- Job: joins a brushless motor's ring-shaped rotor to its shaft, true enough for a 0.4 mm air gap.
- Datum: face of the bearing's inner ring, z = 0; the motor lies toward +z.
- Shaft: 6.00 mm, hardened and ground, ending at z = 16.5.
- Rotor: bore 17, 16 long, from z = 7.9 to 23.9, to be bonded.
- The bearing's inner ring is about 8.2 across outside. The wall before it has a 10 mm hole from z = 0 to 1.
- Torque 0.21 N m at the peak, both ways; about 6000 rpm, with quick reversals.
- Winding temperature up to 90 °C nearby.
- 200 a year.

Quick reversals ask for low inertia, so the hub is aluminium, turned with bore and outside in line.

The shaft is too small for a key. A press of 0.03 on 6 mm gives roughly 190 MPa of pressure in the thick part, far more grip than 0.21 N m needs. It also stresses the bore to about 380 MPa, which 6061 would not bear; hence 7075-T6.

The rotor's place along the shaft comes from the hub alone. A nose 7.8 across and 7.4 long passes the 10 mm hole and stops on the inner ring, without touching the outer one. A 19 mm collar, 0.5 thick, then stops the rotor. The barrel is 16.97, which leaves a thin film for the adhesive.

The far end is recessed 13 across and 7 deep. The shaft doesn't reach the end there, so that metal would only add inertia. Bore and rim are chamfered 0.3 to start both fits.

The model, in CadQuery:

```python
"""Winch rotor hub. Here z = 0 is the collar's face under the rotor, 7.9 from the brief's datum toward the motor."""

import cadquery as cq

LEAD_IN = 0.3  # chamfer on seats and shaft ends
PRESS = 0.03  # interference of a pressed seat
WINCH_HUB = dict(bore=6 - PRESS, d=17 - 0.03, long=16, collar=19, recess=13, deep=7, nose=(7.8, 7.9))  # its nose stops on the inner ring of the rotor's bearing
HUB_COLLAR = 0.5


def hub_outline(bore, d, long, collar, recess, deep, nose=None):
    """Carries a rotor from z = 0 up, on a collar under it; a nose (diameter, distance of its end from z = 0) goes on below."""
    end, neck = (-nose[1], [(nose[0] / 2, -nose[1]), (nose[0] / 2, -HUB_COLLAR)]) if nose else (-HUB_COLLAR, [])
    return [(bore / 2 + LEAD_IN, end), *neck, (collar / 2, -HUB_COLLAR), (collar / 2, 0), (d / 2, 0), (d / 2, long - LEAD_IN), (d / 2 - LEAD_IN, long),
            (recess / 2, long), (recess / 2, long - deep), (bore / 2, long - deep), (bore / 2, LEAD_IN + end)]


sizes = WINCH_HUB

result = cq.Workplane("XZ").polyline(hub_outline(**sizes)).close().revolve(360, (0, 0, 0), (0, 1, 0))
```
